- Inner half of a toy cat's right hind leg. It joins the leg to its drive and lets a child set it in two positions.
- Datum: the hip axis; y rearward, z up, x outward from the mid-plane.
- Carrier: journal 8.2 mm, slightly thicker at its root, ending at x 34.9. Round it at x 26.7 stand four radial dogs, a quarter turn apart, 0.5 mm wide at the tip, 0.7 mm high, with 60-degree flanks, out to 5.7 mm radius.
- A spring, 13.6 mm across, pushes the leg inward with 29.4 N when 7.2 mm long; its outer seat is at x 36.4. A stop at x 34.9 limits the leg's lift.
- Positions: 10 degrees back for walking, and 32 degrees forward of that.
- The drive gives up to 0.29 N m, which must not move the joint.
- Outer half: seam through x 33.5 at z 0, leaning 6 degrees outward toward the paw. Its 5 mm bosses, 2 mm past the seam, stand at (y, z) = (-9, -40.8), (3.6, -41.5) and (-11.5, -6), for 2.3 x 8 screws.
- Sole pad stem: 3 by 7 mm at y -5, z -48.7.
- 100,000 a year.

The hub comes first. Its inner face has two sets of four notches, 32 degrees apart, in which only the flanks touch, so the spring takes up all play. They hold about 29.4 N × tan(60° + 13° of friction) × 5 mm = 0.48 N m, above the drive's 0.29, and yield to about 10 N at the paw.

A sleeve 7.2 mm long runs on the journal with 0.12 mm of play. It ends at x 33.9, 1 mm before the stop, which is enough to clear the 0.7 mm dogs. The floor round it is 2.5 mm thick and puts the spring's seat at x 29.2. A 19 mm barrel round the floor carries the hub's face out past the shell. The spring stands in the leg's hollow, centred by the sleeve.

The rest is an ABS shell, 1.5 mm thick, that parts on the leaning seam. Three 7.4 mm tubes take the outer half's bosses and hide the screw heads on the side toward the body. Half of the pad's slot lies in the sole.

The model, in CadQuery:

```python
"""Right hind leg inner. It is drawn as a left leg, with x outward, and mirrored at the end: in the result, outward is -x."""

import math
import cadquery as cq

WALL = 1.5
DRAFT = 0.7
SCREW_HOLE = 2.5
SCREW_WELL = 4.8
BOSS_D = 5
TUBE_D = 7.4
TUBE_FLOOR = 1.5
STANCE = 10  # of the leg on its carrier, in the walking notch; minus is forward
POSE_NOTCH = -32  # a second notch, from the first: sitting
SPLAY, HIND_X = 6, 33.5  # each leg is two shells; their seam runs down its front and back
HIND = [(17.6, 31.6, 31.6, -3.5, -3.5, 0.03, 0.03), (13.7, 28.2, 36, -13.8, 7, 0.04, 0.03), (5, 27.5, 41, -20.2, 13, 0.06, 0.04),
        (-5, 27.4, 44.3, -22.2, 14.7, 0.06, 0.04), (-15, 27.6, 45.6, -17.3, 13.2, 0.05, 0.04), (-23.5, 28.2, 44.8, -8.8, 10.8, 0.04, 0.03),
        (-29.5, 29, 44, -5.4, 9.3, 0.03, 0.03), (-35.5, 28.6, 46.5, -10.2, 8.8, 0.03, 0.03), (-42, 28, 48.6, -15, 9.6, 0.04, 0.04),
        (-47, 28, 48.9, -15.8, 9.9, 0.05, 0.05), (-53, 28.9, 47.3, -14, 9, 0.06, 0.06)]
PAD_STEM = (3, 7)
SOLE_Y, SOLE_Z = -5, -48.7
BAND = (4, 20)  # height and lean of the bevel round the paw
SCREWS = [(-9, -40.8), (3.6, -41.5), (-11.5, -6)]
BARREL = 19
HUB_X = 26.7
HUB_T = 2.5
STUB_D = 11.6
JOURNAL_D, SLEEVE, HUB_LIFT = 8.2, (10.9, 7.2), 1  # the leg's sleeve on the journal: diameter and length; how far it can lift
JOURNAL_END = HUB_X + SLEEVE[1] + HUB_LIFT
CLICK_DOGS, CLICK_DOG = 4, (0.5, 0.7, 60)  # width of the tip, height, slope of the flanks
CLICK_CUP_D = 14  # diameter of the brim that seats the spring


def slope(degrees):
    return math.tan(math.radians(degrees))


def polar(centre, radius, degrees):
    return centre[0] + radius * math.cos(math.radians(degrees)), centre[1] + radius * math.sin(math.radians(degrees))


def heading(a, b):
    return math.degrees(math.atan2(b[1] - a[1], b[0] - a[0]))


def distances(points):
    """The way along the points, from the first to each."""
    run = [0.0]
    for a, b in zip(points, points[1:]):
        run.append(run[-1] + math.dist(a, b))
    return run


def eased(values, level=False):
    """A cubic curve through the values, as a function of their number. A level start has no slope."""
    m = [0.0] * len(values)
    for _ in range(25):
        m[0] = 0 if level else (3 * (values[1] - values[0]) - m[1]) / 2
        for i in range(1, len(m) - 1):
            m[i] = (3 * (values[i + 1] - values[i - 1]) - m[i - 1] - m[i + 1]) / 4
        m[-1] = (3 * (values[-1] - values[-2]) - m[-2]) / 2

    def at(place):
        i = min(int(place), len(m) - 2)
        t = place - i
        return (1 + 2 * t) * (1 - t) ** 2 * values[i] + t * (1 - t) ** 2 * m[i] + t * t * (3 - 2 * t) * values[i + 1] + t * t * (t - 1) * m[i + 1]
    return at


def shifted(points, by):
    """The points of a closed curve moved sideways, to the right of their direction."""
    n = len(points)
    return [polar(p, by, heading(points[i - 1], points[(i + 1) % n]) - 90) for i, p in enumerate(points)]


def loop(points, grow, z):
    """A smooth closed curve through clockwise points, at height z."""
    return cq.Wire.assembleEdges([cq.Edge.makeSpline([cq.Vector(*p, z) for p in shifted(points, -grow)], periodic=True,
                                                     parameters=distances([*points, points[0]]))])


def peg(at, tip, root, d, draft=DRAFT):
    """A round peg or hole along x, of diameter d at tip, growing by the draft toward root."""
    length = abs(root - tip)
    return cq.Workplane(obj=cq.Solid.makeCone(d / 2, d / 2 + length * slope(draft), length,
                                              cq.Vector(tip, *at), cq.Vector(root - tip, 0, 0)))


def bore(at, start, end, d):
    return cq.Workplane("YZ", origin=(start, *at)).circle(d / 2).extrude(end - start)


def sections(rows, seam, points=24):
    """Rings of points through rows (z, y0, y, y1, x0, x, x1, fullness on the x0 side and on the x1 side); the first end closes to a dome."""
    middles = [eased([r[k] for r in rows], True) for k in (0, 2, 5, 7, 8)]
    reaches = [eased([abs(r[k] - r[mid]) for r in rows]) for k, mid in ((1, 2), (3, 2), (4, 5), (6, 5))]
    first, last, count = 0.14, len(rows) - 1, 2 * len(rows)
    rings = []
    for i in range(count):
        s, u, v, k0, k1, u0, u1, v0, v1 = (f(first + (last - first) * i / (count - 1)) for f in middles + reaches)
        fine = []
        for j in range(361):
            a = math.radians(seam + j)
            c, n = math.cos(a), math.sin(a)
            full = 1 + (k1 if n > 0 else k0) * (2 * c * n) ** 2
            fine.append((v + (v1 if n > 0 else v0) * n * full, u + (u1 if c > 0 else u0) * c * full))
        run = distances(fine)
        ring, j = [], 0
        for k in range(points):
            d = run[-1] * k / points
            while run[j + 1] <= d:
                j += 1
            t = (d - run[j]) / (run[j + 1] - run[j])
            ring.append(cq.Vector(*(a + (b - a) * t for a, b in zip(fine[j], fine[j + 1])), s))
        rings.append(ring)
    return rings


def lofted(rings, offset):
    """The solid through rings of points, with its skin moved outward by offset."""
    n = len(rings[0])
    padded = [rings[0][n // 2:] + rings[0][:n // 2], *rings, rings[-1]]

    def middle(ring):
        return sum(ring, cq.Vector()) * (1 / n)

    def normal(i, j):
        before, ring, after = padded[i:i + 3]
        way = (ring[j] - before[j]).normalized()
        if after is not ring:
            way = way + (after[j] - ring[j]).normalized()
        return way.cross(ring[(j + 1) % n] - ring[j - 1]).normalized()

    waist = len(rings) // 2
    outward = offset if normal(waist, 0).dot(rings[waist][0] - middle(rings[waist])) > 0 else -offset
    moved = [[p + normal(i, j) * outward for j, p in enumerate(ring)] for i, ring in enumerate(rings)]
    for i in (0, -1):
        flat = (rings[i][0] - rings[i][n // 2]).cross(rings[i][n // 4] - rings[i][-n // 4]).normalized()
        centre = middle(moved[i])
        moved[i] = [p - flat * (p - centre).dot(flat) for p in moved[i]]
    wires = [cq.Wire.assembleEdges([cq.Edge.makeSpline(ring, periodic=True, parameters=list(range(n + 1)))]) for ring in moved]
    return cq.Workplane(obj=cq.Solid.makeLoft(wires))


def leg_seam(z):
    """Where the two shells of a leg meet: x at height z."""
    return HIND_X - z * slope(SPLAY)


SOLE = (leg_seam(SOLE_Z), SOLE_Y, SOLE_Z)  # a left leg's sole, at the stem of its pad


def leg(offset=0.0, outer=False):
    rows = [(z, front, (front + back) / 2, back, x0, x0 if x0 == x1 else leg_seam(z), x1, k0, k1)
            for z, x0, x1, front, back, k0, k1 in HIND]
    return lofted(sections(rows, -90 if outer else 90), offset)


def under(z):
    """All below a height over the sole; it rises to both sides, for the draft."""
    rise = z + 25 * slope(DRAFT)
    return (cq.Workplane("XZ", origin=SOLE)
            .polyline([(0, z), (-25, rise), (-25, z - 15), (25, z - 15), (25, rise)]).close()
            .extrude(40, both=True))


def round_paw(offset=0.0):
    """What the bevel takes off the edge of a paw."""
    height, lean = BAND
    crease = cq.Workplane("XY", origin=(0, 0, SOLE_Z + height)).add(leg(outer=True)).section().wires().val()
    rim = sorted(((p.x - SOLE[0], p.y - SOLE[1]) for p in crease.positions([k / 24 for k in range(24)])),
                 key=lambda p: (60 - heading((0, 0), p)) % 360)
    cone = cq.Solid.makeLoft([loop(rim, offset + (z - height) * slope(lean), z) for z in (-1, height + 3)], True)
    return (cq.Workplane("XY").workplane(offset=-0.5)
            .box(50, 80, height + 3, centered=(True, True, False))
            .cut(cq.Workplane(obj=cone))
            .translate(SOLE))


def click_notch(grow=0.02):
    """The notch for a radial wedge on the end of a carrier's stub, in which only the flanks touch."""
    (width, height, flank), inner = CLICK_DOG, JOURNAL_D / 2 - 0.6
    tip, root = height + 8 * grow, -0.3

    def half(z):
        return width / 2 + grow + (height - z) / slope(flank)

    return (cq.Workplane("ZX", origin=(HUB_X, inner, 0))
            .polyline([(-half(root), root), (-half(tip), tip), (half(tip), tip), (half(root), root)]).close()
            .extrude(STUB_D / 2 - 0.1 + 10 * grow - inner))


# The inner shell of a left leg
beyond_seam = (cq.Workplane(cq.Plane(origin=(HIND_X, 0, 0), xDir=(0, 1, 0), normal=(1, 0, slope(SPLAY))))
               .rect(200, 200).extrude(60))
cavity = leg(-WALL).cut(under(WALL)).cut(round_paw(-WALL))

shell = (
    leg()
    .union(peg((0, 0), HUB_X, HIND_X, BARREL))
    .cut(under(0))
    .cut(beyond_seam)
    .cut(cavity)
    .cut(peg((0, 0), HUB_X + HUB_T, HIND_X + 2, BARREL - 2 * WALL))
    .union(peg((0, 0), HUB_X + SLEEVE[1], HUB_X + 1, SLEEVE[0]))
    .union(bore((0, 0), HUB_X + 1, HUB_X + HUB_T, CLICK_CUP_D + 0.5))
)

tube_room = leg(-WALL + 0.4)
for at in SCREWS:
    shell = shell.union(peg(at, leg_seam(at[1]) - 0.45, 20, TUBE_D).intersect(tube_room))

for at in SCREWS:
    joint = leg_seam(at[1]) - 2  # where the outer shell's boss meets the inner shell's tube
    shell = (
        shell
        .cut(peg(at, joint - TUBE_FLOOR, 20, SCREW_WELL))
        .cut(bore(at, 20, 60, SCREW_HOLE))
        .cut(bore(at, joint, joint + 2, BOSS_D + 0.2))
    )

shell = shell.cut(peg((0, 0), JOURNAL_END, 20, JOURNAL_D + 0.12, 0.55))
for turn in (0, POSE_NOTCH):
    for k in range(CLICK_DOGS):
        shell = shell.cut(click_notch().rotate((0, 0, 0), (1, 0, 0), k * 360 / CLICK_DOGS - STANCE - turn))

pad_slot = cq.Workplane("XY", origin=SOLE).workplane(offset=-1).rect(*PAD_STEM).extrude(WALL + 0.3 + 1)
shell = shell.cut(round_paw()).cut(pad_slot)

result = shell.mirror("YZ")
```
